When the cover of a high-voltage supply is lifted, a safety switch on the floor must open. Design the piece that hangs from the cover and keeps that switch pressed while the cover is on.

Heights are measured down from the cover's underside, on the switch's axis.
- Cover: 2 mm sheet, with one M3 x 12 countersunk screw from above.
- Switch plunger: to be held at 79 mm. It switches 1 mm before that and has 3 mm of travel left beyond.
- The plunger sits in a guard with an 8 mm bore, whose mouth is at 74 mm.
- A bare terminal at up to 8.4 kV lies 26 mm down, 13 mm to one side and 23 mm to the other (at right angles). Earthed metal in the new piece or its fixing must stay 25 mm away from it.
- With the cover off, the piece may be knocked sideways with 100 N.
- Air 5 to 40 °C; 400 a year.

The terminal decides the material. Its distance from the axis is 26.4 mm, so a 20 mm metal rod on the earthed cover would come within about 16 mm of it. Acetal insulates, and leaves only the screw as earthed metal, about 30 mm away.

The piece is turned from 20 mm bar, 79 mm long. Its 6 mm tip enters the guard with 1 mm clearance a side, and a 1 mm chamfer helps it find the bore. The tip is 6 mm long, so the cone that widens to 20 mm begins 1 mm above the guard. Over 35 K acetal changes this length by about 0.3 mm, well inside the 1 mm that keeps the switch shut.

A 100 N knock at the tip puts 28 MPa on the 6 mm section, which acetal stands. At the cover it makes 7.9 N m; levered over the 10 mm seat radius, this pulls about 790 N on the screw. So the M3 thread is 11 mm deep, and the screw engages 10 mm of it.

The part in CadQuery (millimetres):

```python
"""Striker."""

import cadquery as cq

H = 133
LID_T = 2
WALL_H = H - 2 * LID_T
INTERLOCK_H = 50
GUARD_H = 5
PLUNGER_D = 6
STRIKER_D = 20
STRIKER_L = WALL_H - INTERLOCK_H
STRIKER_TAP = 11
STRIKER_DRILL = 14
TIP_L, TIP_CHAMFER, TAPER_L = GUARD_H + 1, 1, 12

result = (
    cq.Workplane("XZ")
    .polyline(
        [
            (0, 0),
            (STRIKER_D / 2, 0),
            (STRIKER_D / 2, TIP_L + TAPER_L - STRIKER_L),
            (PLUNGER_D / 2, TIP_L - STRIKER_L),
            (PLUNGER_D / 2, TIP_CHAMFER - STRIKER_L),
            (PLUNGER_D / 2 - TIP_CHAMFER, -STRIKER_L),
            (0, -STRIKER_L),
        ]
    )
    .close()
    .revolve(360, (0, 0, 0), (0, 1, 0))
    .faces(">Z")
    .workplane(origin=(0, 0, 0))
    .hole(3, STRIKER_TAP)
    .faces(">Z")
    .workplane(origin=(0, 0, 0))
    .hole(2.5, STRIKER_DRILL)
)
```
